Inside the threaded stud of a vacuum cup, a woven wire disc, 6.3 mm across and 0.32 mm thick, must be held in place without blocking the 5 mm air hole beneath it. From the stud's end face, the aluminium seat has an 8 mm counterbore 0.38 mm deep, a 0.3 mm lead-in chamfer, then a 6.5 mm H7 bore down to a floor at 3.12 mm, where the disc lies; nothing may stand above the end face. Air at up to -0.9 bar is drawn out past the end face, so a clogged disc pushes outwards with 3 N, in slightly oily air, and 20,000 of these holders are needed yearly.

A thin cup with a 5 mm hole pierced in its floor holds the disc and leaves the whole air hole clear. I draw it from 0.38 mm stainless strip, which does not rust in damp or oily air; turning so thin a wall would waste most of the bar.

The outside is sized to 6.56 mm, 0.06 mm over the bore. About 1.4 mm of straight wall grips, far more than 3 N calls for. The 7.5 mm rim lands on the counterbore's shoulder and ends flush, so a flat punch can drive it home without crushing the wire.

At 2.8 mm high, the sleeve just meets the disc. Its rounded foot leads it into the bore, but leaves a flat only 0.1 mm wide round the 5 mm hole to press on the wire. The disc's edge lies under the bend and cannot come out through the hole.

CAD program (build123d, mm):

```python
"""Filter sleeve. A straight drawn cup with a flared rim and a pierced floor; its rounded foot leads it into the seat. The rim's top is z = 0."""

from math import hypot
from build123d import *

AIR_D = 5  # air passage, through the stud and the sleeve's floor
SLEEVE_RIM_D, SLEEVE_H = 7.5, 2.8
SLEEVE_T, SLEEVE_R = 0.38, 0.3  # strip, and the inside of both bends
FILTER_SEAT_D = 6.5
SLEEVE_PRESS = 0.06  # the sleeve is sized this much over its seat
SLEEVE_D = FILTER_SEAT_D + SLEEVE_PRESS


def corners(sketch, *spots):
    """The corners of a half section at the given (radius, height)."""
    return [min(sketch.vertices(), key=lambda v: hypot(v.X - r, v.Y - z)) for r, z in spots]


wall, bore, floor = SLEEVE_D / 2, SLEEVE_D / 2 - SLEEVE_T, SLEEVE_T - SLEEVE_H
with BuildPart() as sleeve:
    with BuildSketch(Plane.XZ) as section:
        Polygon((AIR_D / 2, -SLEEVE_H), (wall, -SLEEVE_H), (wall, -SLEEVE_T), (SLEEVE_RIM_D / 2, -SLEEVE_T),
                (SLEEVE_RIM_D / 2, 0), (bore, 0), (bore, floor), (AIR_D / 2, floor), align=None)
        fillet(corners(section, (wall, -SLEEVE_T), (bore, floor)), SLEEVE_R)
        fillet(corners(section, (bore, 0), (wall, -SLEEVE_H)), SLEEVE_R + SLEEVE_T)
    revolve(axis=Axis.Z)

result = sleeve.part
```
